Residents open a small door in our outdoor meter cabinet to work the main breaker. This part keeps everything live behind that door out of their reach, and it must be earthed.

Measure from the breaker's middle, in the plane of its mounting bosses. The breaker's fascia, 340 × 234 mm, stands forward through the part. M5 bosses sit at ±150 across and ±127 up. Two stays offer M5 threads at ±206 across, 103 below.

The cabinet cover's inner face is 92.5 mm in front. Its door opening runs 180 mm to each side, from 123 below to 112 above. Behind it a drain apron reaches 196 mm left and 218 right. The apron slopes down and forward, and at 139 below the middle it starts about 80 mm in front of the datum. An insulating sheet lies 142 mm below the middle.

We need 1,200 a year.

The brief asks for an earthed screen that fills the space between the fascia and the cover. I make it a folded pan, 448 × 280 mm, with its rims pointing forward. At 1,200 a year a press tool would not pay, so it is laser-cut and bent from 1.2 mm galvanised steel, then powder-coated. The screw seats stay bare for the earth path.

The window is 342 × 236 mm, which leaves 1 mm round the fascia. The rims are 86 mm deep and stop 6.5 mm short of the cover, too narrow for a finger. They stand outside the door opening on all four sides.

Inside, the right rim clears the drain apron by 4.8 mm. The lower rim is only 76 mm deep, because at 86 it would run into the apron at 80. Across the door opening, the apron itself covers the rest of that gap.

Six 5.5 mm holes take the M5 screws: four on the breaker, two on the stays.

CAD program (OpenSCAD, mm):

```openscad
// Dead front.
// Pan round the breaker's front: the open door shows nothing live

$fn = 96;
eps = 0.1;

M5_HOLE = 5.5;
BREAKER_Z = 952;
FASCIA = [340, 234];
STAY_Z = 849;
STAY_SCREW = 206;
SURROUND = [448, 280];
SURROUND_DEEP = 86;
SURROUND_SILL = 76;
SURROUND_T = 1.2;
SURROUND_SCREWS = [for (i = [-1, 1], j = [-1, 1]) [i * 150, j * 127]];
STAY_SCREWS = [for (s = [-1, 1]) [s * STAY_SCREW, STAY_Z - BREAKER_Z]];

// A rectangle standing on Y = 0 whose two lower corners are round.
module trough(width, height, r) {
    hull() {
        for (s = [-1, 1])
            translate([s * (width / 2 - r), r]) circle(r);
        translate([-width / 2, height - 1]) square([width, 1]);
    }
}

// The section of a sheet folded up at both sides; the inner bend radius is one thickness.
module folded(width, deep, t) {
    difference() {
        trough(width, deep, 2 * t);
        translate([0, t]) trough(width - 2 * t, deep, t);
    }
}

// A folded sheet along Y: its floor and bends have the length flat, its rims the length rim.
module channel(width, flat, rim, deep, t) {
    relief = 2 * t + 0.5;
    difference() {
        rotate([90, 0, 0])
            linear_extrude(rim, center = true) folded(width, deep, t);
        for (s = [-1, 1])
            translate([0, s * (flat / 2 + 2 * t), 0])
                cube([width + 1, 4 * t, 2 * relief], center = true);
    }
}

// A folded pan on Z = 0 whose four rims close at the corners.
module pan(size, deep, t) {
    channel(size[0], size[1] - 4 * t, size[1] - 2 * t - 0.6, deep, t);
    rotate([0, 0, 90])
        channel(size[1], size[0] - 4 * t, size[0], deep, t);
}

module rounded_rectangle(size, r) {
    offset(r) square([size[0] - 2 * r, size[1] - 2 * r], center = true);
}

module dead_front() {
    difference() {
        pan(SURROUND, SURROUND_DEEP, SURROUND_T);

        // the lower rim ends behind the drain apron
        translate([-SURROUND[0] / 2 - 1, -SURROUND[1] / 2 - 1, SURROUND_SILL])
            cube([SURROUND[0] + 2, 1 + SURROUND_T + eps, SURROUND_DEEP - SURROUND_SILL + 1]);

        translate([0, 0, -eps])
            linear_extrude(SURROUND_T + 2 * eps) {
                rounded_rectangle([FASCIA[0] + 2, FASCIA[1] + 2], 6);
                for (p = concat(SURROUND_SCREWS, STAY_SCREWS))
                    translate(p) circle(d = M5_HOLE);
            }
    }
}

dead_front();
```
